Needed: the ring that keeps two wheel bearings apart on a fixed axle. The wheel belongs to a rail vehicle and turns around the axle on two sealed roller bearings, 80 × 140 × 40 mm. A shoulder inside the wheel holds their outer rings 24 mm apart; your ring does the same for the inner ones. The axle measures 79.95 mm. Each inner ring's end face reaches from the bore out to 98 mm, where the seal begins, and the seal turns with the wheel. A wheel carries about 112 kN, and a tenth of that, 11 kN, can come as side thrust. The space is closed once the bearings are in. Four per vehicle, 48 a year.

The inner rings must stand exactly as far apart as the outer ones, or the bearings are loaded against each other. The length is therefore 24 mm, with both faces turned square.

The bore is 80.5 mm, so the ring slides over the 79.95 mm axle without locating on it; the bearings do that. The outside is 92 mm. It stays 3 mm inside the 98 mm at which the turning seal begins, and leaves a wall of 5.75 mm.

The edges are broken by 1 mm, inside and out. That leaves a bearing face from 82.5 to 90 mm, about 1,016 mm², so 11 kN of thrust presses it with 11 MPa. C45 takes that without hardening. It is turned from tube, which leaves little to bore out.

CAD program (FreeCAD, mm):

```python
"""Middle spacer."""

import FreeCAD as App
import Part
from FreeCAD import Vector

EDGE = 1  # lead-in on turned edges
WHEEL_BEARING, WHEEL_SPACER = (80, 140, 40), (92, 24)  # BS2-2216


def bushing(inner, outer, long, edge=EDGE):
    piece = Part.makeCylinder(outer / 2, long).cut(Part.makeCylinder(inner / 2, long))
    rims = [e for e in piece.Edges if isinstance(e.Curve, Part.Circle)]
    return piece.makeChamfer(edge, rims)


result = bushing(WHEEL_BEARING[0] + 0.5, *WHEEL_SPACER)
Part.show(result)
```
